The head of a red toy beetle is to be black, and the buyer colours it by hand before any screw goes in; 30,000 sets are built a year. The flat top's outline, measured from the middle of the body with x toward the tail, joins circles of 74.5 mm at the origin, 31 at x −39 and 22.5 at (−28.8, ±11.5), with its edge rounded by 0.4. The black ends at a window whose front edge is at x −29.5, and must leave free two round posts, 5 mm across and 0.9 high, at (−46.2, ±8.8), and a 2.6 mm screw that comes up at (−51, 0).

A patch that a child lays on by hand needs no tool and no drying, so it is self-adhesive black PVC film, 0.1 mm thick, kiss-cut on its backing.

Its outline follows the head 0.5 mm inside the edge, which keeps it on the flat and off the 0.4 mm radius, where it would lift. It is cut straight at the window's front edge.

Round holes would have to drop over both posts at once. Instead, two slots 5.6 mm wide run in from the edge, so the film can be laid round the posts with 0.3 mm to spare on each side. A 3 mm hole lets the screw through without its thread winding up the film.

The part in build123d (millimetres):

```python
"""Head sticker."""

from build123d import *

BODY_D = 74.5
HEAD_X, HEAD_D = -39, 31
CHEEK_X, CHEEK_Y, CHEEK_D = -28.8, 11.5, 22.5
WINDOW_FRONT = -29.5
EYE_X = -46.2
EYE_Y = 8.8
FRONT_LEG_X = -51
FILM_T = 0.1
PATCH_INSET, PATCH_POST_D, PATCH_SCREW_D = 0.5, 5.6, 3


def pair(x, y):
    """A place on the left side and its twin on the right."""
    return [(x, -y), (x, y)]


def ladybug_outline(inset=0):
    with BuildSketch() as outline:
        Circle(BODY_D / 2 - inset)
        with Locations((HEAD_X, 0)):
            Circle(HEAD_D / 2 - inset)
        with Locations(*pair(CHEEK_X, CHEEK_Y)):
            Circle(CHEEK_D / 2 - inset)
    return outline.sketch


def head_sticker_outline():
    with BuildSketch() as patch:
        add(ladybug_outline(PATCH_INSET))
        with Locations((WINDOW_FRONT, 0)):
            Rectangle(BODY_D, BODY_D, align=(Align.MAX, Align.CENTER), mode=Mode.INTERSECT)
        for x, y in pair(EYE_X, EYE_Y):  # slots from the edge, to lay it round the eye posts
            SlotCenterPoint((2 * x - HEAD_X, 2 * y), (x, y), PATCH_POST_D, mode=Mode.SUBTRACT)
        with Locations((FRONT_LEG_X, 0)):
            Circle(PATCH_SCREW_D / 2, mode=Mode.SUBTRACT)
    return patch.sketch


with BuildPart() as sticker:
    extrude(head_sticker_outline(), amount=FILM_T)

result = sticker.part
```
